This fitting is the last thing the coolant passes before it leaves the chiller for the load, so its temperature is measured and guarded here.

Along its axis, from the mouth inwards: a 1/2 NPT female thread, a fixing flange 4 mm thick with a 26.1 mm bore, brazed on and lying against the inside of a 1.5 mm panel with a 27 mm hole, and a hose of 12 mm bore with 20 mm of grip.

Two sensors screw in from above, inside the cabinet. Both have 1/8 NPT threads, 7.5 mm long, and hexagons 11 mm across flats. The probe's stem is 3 mm thick and reaches 13 mm below its hexagon. The thermostat's is 6 mm thick and reaches 11 mm. Once tightened, both hexagons stand 1.5 mm off the fitting's body. Both tips must sit in the flow without choking it.

Half glycol, -5 to 50 °C, 1 bar. 2,000 a year.

Putting both sensors into the port saves a separate manifold and its hose joints. The piece is turned from brass bar, which brazes to the flange and takes pipe threads well, and the two sensor holes are then drilled and tapped in a jig.

The body is 28 mm in diameter and runs to 54 mm from the mouth. The sensors stand at 28 and 45 mm. At 17 mm apart, their hexagons clear each other by 4 mm even corner to corner, and the first hole begins 4 mm behind the end of the 1/2 NPT drilling.

Between thread and hose tail the bore widens to 14 mm. That leaves 7 mm of wall for the sensor threads. The probe dips about 4.5 mm into the stream and the thermostat 2.5 mm, so coolant passes freely below them.

A 26 mm nose with a shoulder behind it seats the flange. The hose tail is 22 mm long, beaded, with a 9 mm bore.

The model, in CadQuery:

```python
"""Outlet port, drawn standing on its mouth at z = 0. In the cabinet it lies down, with -y upward."""

import cadquery as cq

NPT_HALF = 20.4  # 1/2 NPT, 21.3 at the mouth and cut on its taper, is drawn plain at its small end
NPT_EIGHTH = 9.9
PORT_D, PORT_NOSE, PORT_THREAD, PORT_DRILL = 28, (26, 8.5), 14, (18.3, 19)
OUTLET_BODY, SENSOR_ROOM, SENSORS = 54, (14, 51), (28, 45)  # the outlet port carries probe and thermostat, so far from its mouth
BARB_D = 12
BARB_L = 22
BARB_BORE = 9


def barb(root, length=BARB_L, d=BARB_D):
    """Outline of a beaded hose tail, from its root to its tip."""
    r, tip = d / 2, root + length
    return [(r, root), (r, tip - 6), (r + 0.5, tip - 4), (r + 0.5, tip - 3), (r - 0.3, tip)]


def port_outline(body):
    r, nose = PORT_NOSE[0] / 2, PORT_NOSE[1]
    return [(r - 0.5, 0), (r, 0.5), (r, nose), (PORT_D / 2, nose), (PORT_D / 2, body - 1), (PORT_D / 2 - 1, body), *barb(body)]


def bore(d, depth):
    """A round hole's tool, up from the mouth."""
    return cq.Workplane("XY").circle(d / 2).extrude(depth)


def make_port(body):
    """1/2 NPT female to hose tail."""
    outline = [(BARB_BORE / 2, 0), *port_outline(body), (BARB_BORE / 2, body + BARB_L)]
    return (
        cq.Workplane("XZ")
        .polyline(outline)
        .close()
        .revolve(360, (0, 0, 0), (0, 1, 0))
        .cut(bore(*PORT_DRILL))
        .cut(bore(NPT_HALF, PORT_THREAD))
    )


sensor_holes = (
    cq.Workplane("XZ")
    .pushPoints([(0, z) for z in SENSORS])
    .circle(NPT_EIGHTH / 2)
    .extrude(PORT_D)
)

result = make_port(OUTLET_BODY).cut(bore(*SENSOR_ROOM)).cut(sensor_holes)
```
